Each of the two feet of a workshop press stands on an inner and an outer plate, 80 mm apart, and this is the inner one. Measured from the floor and from the foot's middle, it joins a deck 149.5 mm long whose top is at 112 mm, and at each end an anchor pad that lies 193 to 247 mm out with its top at 20 mm; the press's base channel, 149.5 mm wide, crosses it with its lower edges at 112 mm. Allow for a 134 kg press with 100 kg of work, half on each foot, and 400 N from the lever, all on the front tips of one foot's two plates: (1,150 + 400) / 2, about 775 N on this one. Floors are damp and uneven, our tumbling drum takes nothing over 300 mm, and we need 3,000 a year.

On an uneven floor the plate should touch only near its ends, so it is an arch, 505 mm long, with 60.5 mm of contact at each end and 59 mm of air under the middle. The ends reach past the anchor pads, which are welded to its side like the deck.

A notch in the top, 151.5 mm wide and 10 mm deep, takes the base channel with 1 mm of play each side. Its floor is level with the deck. A 6 mm relief hole at each corner of the notch avoids a sharp corner where the bending is high.

That corner is also the weakest section, with 50 mm of depth left. 775 N at the tip, 177 mm away, makes 137 N m, and in 3.42 mm plate that is about 96 MPa. S235 is enough.

The plate is laser-cut. It is too long for the drum, so its edges are brushed by hand before welding and powder coating.

CAD program (build123d, mm):

```python
"""Inner foot plate."""

from build123d import *

MEDIUM = 6.35
PLATE_PLAY = 0.5  # where one plate passes another
LEG_GAP = 130
LEG_Z0 = 112
LEG_IN = LEG_GAP / 2
LEG_OUT = LEG_IN + MEDIUM
BASE_T = 3.42
FOOT_HALF, FOOT_H = 252.5, 122
PAD_Y = 193
FOOT_ARCH = [(166, 59), (PAD_Y - 1, 0), (FOOT_HALF, 0), (234, 88), (188, FOOT_H), (88, FOOT_H)]
FOOT_RELIEF_D = 6


def both_sides(edge):
    """The corners of a symmetric outline from those of its right side, bottom to top."""
    return [*edge, *((-u, v) for u, v in reversed(edge) if u)]


def outline(corners, mode=Mode.ADD):
    """A polygon in the open sketch, whichever way round its corners are listed."""
    area = sum(a[0] * b[1] - b[0] * a[1] for a, b in zip(corners, [*corners[1:], corners[0]]))
    Polygon(*(corners if area > 0 else corners[::-1]), align=None, mode=mode)


def holes(d, places):
    """Round holes in the open sketch."""
    with Locations(*places):
        Circle(d / 2, mode=Mode.SUBTRACT)


clear = LEG_OUT + BASE_T + 2 * PLATE_PLAY
with BuildPart() as plate:
    with BuildSketch(Plane.YZ):
        outline(both_sides([*FOOT_ARCH[:-1], (clear, FOOT_H), (clear, LEG_Z0)]))
        holes(FOOT_RELIEF_D, both_sides([(clear, LEG_Z0)]))
    extrude(amount=BASE_T / 2, both=True)

result = plate.part
```
